An outdoor wall light needs a cover that closes a wall opening of up to 110 mm and carries the light's arm. Measured from its centre, two M10 stems pass through it 27 mm above and below; their shoulders bear on its front and they reach 10 mm behind that face. Two level #8-32 studs, 35 mm to each side, end 25 mm from the wall, and each takes a washer and a cap nut that needs 5 mm of thread. Behind the cover lies a mounting disc 102 mm across, with hardware standing up to 6 mm off the wall. A 50 N tug on the lamp pulls one stem with 96 N and pushes the other. Rain runs over it, and any water behind must get out. 10,000 are needed a year.

The cover has to be a shallow pan that bears on the wall with its rim. I draw it from 1.52 mm aluminium 5052-H32, which will not rust at the cut edge, and pierce the holes after the draw so that they stay in place.

At 124 mm across it overlaps a 110 mm opening by 7 mm all round, and its 121 mm inside clears the disc. The depth is 19 mm. The stems then end 9 mm from the wall, 3 mm clear of the hardware, and the studs stand 6 mm proud for washer and cap nut.

The stem holes are 10.5 mm and the stud holes 4.7 mm, for clearance. The front edge has a 3 mm outside radius, which the draw needs. A 3.2 mm hole at the bottom, 4 mm from the rim, lets water out. The sheet's stiffness under the 96 N pull is to be tested.

The model, in CadQuery:

```python
"""Backplate, lying face up: the wall is the plane z = 0, and +X points down once it hangs."""

import cadquery as cq

LAMP_HOLE = 10.5
PLATE_D = 124
PLATE_H = 19
PLATE_T, WEEP_D, WEEP_AT = 1.52, 3.2, 4  # sheet, and the drain hole at the bottom of the rim
PLATE_R = 1.5
STUD_SPAN, STANDOFF_SPAN = 70, 54
STUD_HOLE = 4.7
PLATE_HOLES = [(s * STANDOFF_SPAN / 2, 0, LAMP_HOLE) for s in (-1, 1)] + [(0, s * STUD_SPAN / 2, STUD_HOLE) for s in (-1, 1)]

plate = (
    cq.Workplane("XY")
    .circle(PLATE_D / 2)
    .extrude(PLATE_H)
    .faces(">Z")
    .edges()
    .fillet(PLATE_R + PLATE_T)
    .faces("<Z")
    .shell(-PLATE_T)
)
for x, y, d in PLATE_HOLES:
    plate = plate.faces(">Z").workplane(origin=(x, y, PLATE_H)).hole(d)

weep = (
    cq.Workplane("YZ", origin=(PLATE_D / 2, 0, WEEP_AT))
    .circle(WEEP_D / 2)
    .extrude(-2 * PLATE_T)
)

result = plate.cut(weep)
```
